A small servo drives a thin rod through a coupling, and this piece holds the motor off its mounting plate. Datum: the motor's flange face.

- **Motor:** flange 55 × 55 mm, pilot Ø40 × 2.5 mm, four M4 screws on a 63 mm circle at 45°. They pass on into the plate.
- **Plate:** its face is 32 mm ahead, with a Ø40 recess 2 mm deep and the rod's bearing in the same axis.
- **Coupling:** Ø18, from 3 to 33 mm ahead. Its two set screws, at 7.5 and 28.5 mm and a quarter turn apart, must be reached with a key from one side after assembly.

Neighbouring motors stand close, so stay within the flange's outline. Torque is 0.3 Nm, but the motor must line up with the rod's bearing, or the coupling wears. Closed, dry housing. 200 a year.

Alignment matters more than strength here. The motor's pilot sits in a 40 mm bore, 4 mm deep, at one end. A 1.5 mm spigot of 39.9 mm enters the plate's recess at the other. Together they set the motor in line with the rod's bearing, and the screws only clamp.

I mill it from a 6061 block, 55 mm square, flush with the motor's flange. It is 32 mm long between its faces and 33.5 mm with the spigot, so the block is cut a little longer than that. At 200 a year that needs no tool. Four 4.5 mm holes run the full length, so one set of long screws holds both motor and spacer.

The middle is bored to 32 mm, which leaves 7 mm round the coupling. A 20 mm wide slot in one side starts 4.5 mm from the motor and runs to the plate, so a key reaches both set screws, one after the other: between them the shaft is turned a quarter turn, with the motor's brake released. The sill below it keeps the motor's pilot bore closed all round.

The part in CadQuery (millimetres):

```python
"""Motor spacer. Sets the motor back from its plate, with a slot to reach the coupling."""

import cadquery as cq

LEAD = 0.5
MILLED_PLAY = 0.1
CLEAR = {3: 3.4, 4: 4.5, 5: 5.5, 6: 6.6, 8: 9, 10: 11, 12: 13.5}
SMALL_ACROSS = 55
SMALL_PILOT = 40
SMALL_CIRCLE = 63
SPACER_L = 32
SPACER_SLOT = 20
SPACER_SPIGOT = 1.5
SPACER_SILL = 4.5

# Stepped bore from the bottom, with a lead-in to each seat.
seat_r, bore_r, seat_depth = SMALL_PILOT / 2, (SMALL_PILOT - 8) / 2, 4
bore = (
    cq.Workplane("XZ")
    .polyline([
        (0, 0),
        (seat_r + LEAD, 0),
        (seat_r, LEAD),
        (seat_r, seat_depth),
        (bore_r + LEAD, seat_depth),
        (bore_r, seat_depth + LEAD),
        (bore_r, SPACER_L + SPACER_SPIGOT),
        (0, SPACER_L + SPACER_SPIGOT),
    ])
    .close()
    .revolve(360, (0, 0), (0, 1))
)

window = (
    cq.Workplane("XY", origin=(0, 0, SPACER_SILL))
    .box(
        SMALL_ACROSS / 2 + 8,
        SPACER_SLOT,
        SPACER_L + SPACER_SPIGOT - SPACER_SILL,
        centered=(False, True, False),
    )
)

spacer = (
    cq.Workplane("XY")
    .rect(SMALL_ACROSS, SMALL_ACROSS)
    .extrude(SPACER_L)
    .edges("|Z")
    .fillet(3)
    .faces(">Z")
    .workplane(origin=(0, 0, SPACER_L))
    .circle((SMALL_PILOT - MILLED_PLAY) / 2)
    .extrude(SPACER_SPIGOT)
    .cut(bore)
    .cut(window)
    .faces("<Z")
    .workplane(origin=(0, 0, 0))
    .polarArray(SMALL_CIRCLE / 2, 45, 360, 4)
    .hole(CLEAR[4])
)

result = spacer
```
